This is the tubular body of an inductive sensor, clamped in a bracket by two nuts. Positions are from its front rim.

- Thread M30 x 1.5, 6g, through a 30.5 mm hole. It takes a 20 mm bracket, two nuts 5.4 mm deep and 5 mm of adjustment.
- Tightening to 100 Nm pulls it with 16.7 kN.
- Front: a plastic cap rests on the rim with a 27.6 mm shoulder. Its skirt is 25.1 mm across and 8 mm long, with a 26.4 mm step over the first 1.1 mm. An O-ring of 1 mm cord lies on the skirt behind that step.
- Rear: a steel flange, 25.04 mm across and 6.5 mm thick, ends flush. It carries an O-ring of 1 mm cord in a 23.5 mm groove.
- A 22 mm wide sensing head enters from the rear. Epoxy then fills the inside and must not shift along it.
- Hot wash jets, -30 to +85 °C.
- 50,000 a year.

Bracket, nuts and adjustment need 35.8 mm of thread. The ends are weakened by O-ring cones and a ring seat, so the barrel is 40 mm long.

It is turned from stainless 303, which cuts freely and resists the wash. Two chuckings reach the seats from their own ends.

The bore is 24 mm, which passes the head with 1 mm a side. Seats of 25 mm grip the cap by 0.1 mm and the flange by 0.04 mm, and the rear step to the bore stops the flange. A groove of 25 mm, 2 mm wide, keys the epoxy. Seats and groove share one diameter, so the least section under the clamped thread is 132 mm²: 16,700 / 132 = 127 MPa of tension.

The front ring seat is 26.6 mm, for a gap of 0.75 mm and a squeeze of a quarter. Cones 1.1 mm long at both mouths lead the rings in. The wall there is thin, so the front nut stays 2.6 mm behind the rim.

CAD program (OpenSCAD, mm):

```openscad
// Housing.

$fn = 96;

PRESS = 0.1;            // plastic in steel, on the diameter
LEAD_IN = 0.2;          // where a press fit starts
LEAD_IN_L = 0.5;
RING_GAP = 0.75;        // height of a ring's room
RING_ROOM = 1.5;        // length of a ring's room
RING_LEAD = 0.35;       // the cone that squeezes a ring on its way in
RING_LEAD_L = 1.1;
BARREL_D = 30;
BARREL_L = 40;
RIM_D = 28.2;
FRONT_CHAMFER = 1.2;
REAR_CHAMFER = 1;
BORE_D = 24;
SEAT_D = 25;            // a seat at each end, for the cap and the flange
CAP_SEAT_L = 9;
LOCK_W = 2;             // ring groove that keys the resin
LOCK_AT = 27;
SKIRT_D = SEAT_D + PRESS;
CAP_SEAL_D = SKIRT_D + 2 * RING_GAP;
CAP_SEAL_L = RING_LEAD_L + RING_ROOM;
FLANGE_T = 6.5;

step = BARREL_L - FLANGE_T;

// A half section, from [diameter, z] corners, ready to revolve about z.
module section(points) {
    polygon([for (p = points) [p[0] / 2, p[1]]]);
}

module housing() {
    difference() {
        rotate_extrude()
            section([
                [RIM_D, 0],
                [BARREL_D, FRONT_CHAMFER],
                [BARREL_D, BARREL_L - REAR_CHAMFER],
                [BARREL_D - 2 * REAR_CHAMFER, BARREL_L],
                [SEAT_D + 2 * RING_LEAD, BARREL_L],
                [SEAT_D, BARREL_L - RING_LEAD_L],
                [SEAT_D, step],
                [BORE_D, step],
                [BORE_D, CAP_SEAT_L],
                [SEAT_D, CAP_SEAT_L],
                [SEAT_D, CAP_SEAL_L + LEAD_IN_L],
                [SEAT_D + LEAD_IN, CAP_SEAL_L],
                [CAP_SEAL_D, CAP_SEAL_L],
                [CAP_SEAL_D, RING_LEAD_L],
                [CAP_SEAL_D + 2 * RING_LEAD, 0]
            ]);
        translate([0, 0, LOCK_AT])
            cylinder(d = SEAT_D, h = LOCK_W);
    }
}

housing();
```
